- A robot's hollow upper arm is made of two long half shells. This part sits inside, sets one half on the other and stiffens the joint.
- Shells: formed ABS, 3.5 mm wall, their sawn rims glued to each other. At the arm's thickest place they form a round bore of 100.55 mm, split along the axis.
- Lengthways the bore is slightly barrelled, with a radius of about 486 mm.
- Nothing passes through the arm here.
- Load: a child may hang on the hand with 150 N, up to 250 mm ahead of this place.
- It is never seen and never taken out again.
- Indoor use; 300 a year.

At the thickest place the bore is almost a plain cylinder, so a flat ring fits it and needs no shaping. It is milled from 10 mm ABS sheet, the shells' own material, which bonds well to them. A laser would melt and taper so thick an edge, and burning ABS gives off toxic fumes.

The outside is 99.55 mm, which leaves 0.5 mm all round for a gap-filling methacrylate adhesive. Over the ring's 10 mm the barrel closes in by 5²/(2 × 486) = 0.026 mm at the edges, so a square-cut ring with 0.03 mm all round would go in only on paper, with 0.004 mm to spare.

A formed wall varies by some 0.3 mm, so such a close ring could hold the halves apart and open their seam. With 0.5 mm, a wall that is 0.3 mm too thick still leaves 0.5 - 0.3 - 0.026 = 0.17 mm for the adhesive at the ring's edges. The halves are held flush at their rims while it sets.

With 0.5 mm of play the ring can't centre the halves by itself: only holding their rims flush keeps a step out of the seam. Once the adhesive has set, a full ring keeps both halves in line all the way round, which two loose tabs would not. Each half gets a bond of about 10 × 156 = 1,560 mm². If the whole 150 N crossed one of them, the force alone would give a shear of only 0.1 MPa. The hand's lever adds 150 × 250 = 37,500 N mm, and with it up to 2 × 37,500/(π × 49.8² × 10) = 0.96 MPa near the seam. Together that is about 1 MPa, and a sound bond on ABS carries several.

The bore is 79.55 mm. The 10 mm of width that is left keeps the shells round without filling the arm.

CAD program (build123d, mm):

```python
"""Upper arm rib."""

import math
from build123d import *

ON_FLOOR = (Align.CENTER, Align.CENTER, Align.MIN)
RIB_T = 10
RIB_PLAY = 1  # room for the adhesive, on the diameter, as formed walls vary
UPPER_ARM = (-57, 0), 90, [(50.5, 83), (490, 17), (280, 17.5)]
ARM_WALL = 3.5


def way(angle):
    """A unit step in the arm's plane, that many degrees forward from hanging."""
    return Vector(math.sin(math.radians(angle)), -math.cos(math.radians(angle)))


def girth(profile):
    """How far along a limb it is thickest, and its radius there."""
    at, heading, arcs = profile
    for radius, sweep in arcs:
        centre = Vector(at) + way(heading) * radius
        if sweep >= heading:
            return centre.X, centre.Y + radius
        at, heading = centre - way(heading - sweep) * radius, heading - sweep


def sleeve(outer, inner, length):
    with BuildPart() as piece:
        Cylinder(outer / 2, length, align=ON_FLOOR)
        Hole(inner / 2)
    return piece.part


profile = UPPER_ARM

d = 2 * (girth(profile)[1] - ARM_WALL) - RIB_PLAY

result = sleeve(d, d - 2 * RIB_T, RIB_T)
```
